Hoses reach a moving spreader along a folding arm of two links. Two of these plates form a fork at a link's end.

- Link: rectangular tube, 80 mm deep, 30 mm wide, 3 mm wall. It ends 330 mm short of the pin's axis. The plates are welded to its two 80 mm faces.
- Between the plates at the pin: an eye 25 mm thick with a 2 mm washer on each side.
- Pin: 30 mm, made for a fork 60 mm wide over all. Its head is held by an M8 bolt, 27 mm from the axis toward the tube.
- Load: 1 kN in the arm's plane, and 0.2 kN sideways at the link's far end, 3.58 m away.
- Outdoors; swings with every lift.
- 180 a year.

The tube's own width makes the fork's gap. Plates on its two 80 mm faces leave 30 mm between them for the eye and washers, which need 29. The pin wants 60 mm over all, so each plate is 15 mm thick.

It is laser-cut S235, 60 mm wide at the root. That leaves 10 mm on each side of the tube's face for the weld. The root laps 120 mm onto the tube. The plate widens to 65 mm where the tube ends, which leaves 7.5 mm for the weld there, and to 78.5 mm at the rounded eye.

The sideways load governs: 0.2 kN × 3.58 m = 716 Nm, carried by two plates 45 mm apart. That is 16 kN in each, or about 22 MPa beside the bore.

The stress is highest where the tube ends, 330 mm from the pin. The 16 kN makes 16 MPa there. The eye pushes sideways on one plate only, and 0.2 kN × 330 mm = 66 Nm bends that plate by 27 MPa. The 1 kN in the arm's plane bends both plates on edge, by 16 MPa. Together that is 59 MPa, a quarter of the yield of S235.

Every plate has the M8 thread, so left and right are the same part. The 30 mm eyes are opened in line after welding, since the heat moves them.

The part in build123d (millimetres):

```python
"""Arm cheek."""

from build123d import *

KEEPER_OUT = 12
ARM_CHEEK = 15
ARM_EYE = 330
S235 = "mild steel S235"
DARK = "#4c555c paint"
PIECES = {}


def listed(function, entry):
    PIECES[" ".join(w.capitalize() if i == 0 or w[1:2].isdigit() else w for i, w in enumerate(function.__name__.split("_")[1:]))] = entry
    return function


def made(material, finish, **more):
    """Lists make_<piece> as a piece that the shop makes."""
    return lambda f: listed(f, {"folder": f.__name__[5:], "material": material, "finish": finish, **more})


def outline(points, plane=Plane.XY, corner=fillet):
    """A polygon; a third number at a point rounds that corner."""
    with BuildSketch(plane) as sketch:
        Polygon(*[p[:2] for p in points], align=None)
        for x, y, *size in points:
            if size and size[0]:
                corner(sketch.vertices().sort_by_distance((x, y, 0))[0], size[0])
    return sketch.sketch


def plate(t, shape, holes=(), slots=(), windows=()):
    """A flat piece about z = 0. shape: an outline or a diameter; holes: (x, y, d); slots: (x, y, length, width, angle)."""
    with BuildPart() as piece:
        with BuildSketch():
            if isinstance(shape, list):
                add(outline(shape))
            else:
                Circle(shape / 2)
            for x, y, d in holes:
                with Locations((x, y)):
                    Circle(d / 2, mode=Mode.SUBTRACT)
            for x, y, length, width, angle in slots:
                with Locations((x, y)):
                    SlotOverall(length, width, rotation=angle, mode=Mode.SUBTRACT)
            for window in windows:
                add(outline(window), mode=Mode.SUBTRACT)
        extrude(amount=t / 2, both=True)
    return piece.part


def lug(t, pin, reach, root, tip, keeper=False):
    """An eye plate with its pin at the origin and its root at x = -reach; the ears of a fork are tapped for the keeper bolt."""
    return plate(t, [(-reach, -root / 2), (tip, -tip, tip - 4), (tip, tip, tip - 4), (-reach, root / 2)], [(0, 0, pin)] + keeper * [(-keeper_x(pin), 0, 8)])


def keeper_x(pin):
    return pin / 2 + KEEPER_OUT


@made(S235, DARK)
def make_arm_cheek():
    return lug(ARM_CHEEK, 30, ARM_EYE + 120, 60, 40, keeper=True)


result = make_arm_cheek()
```
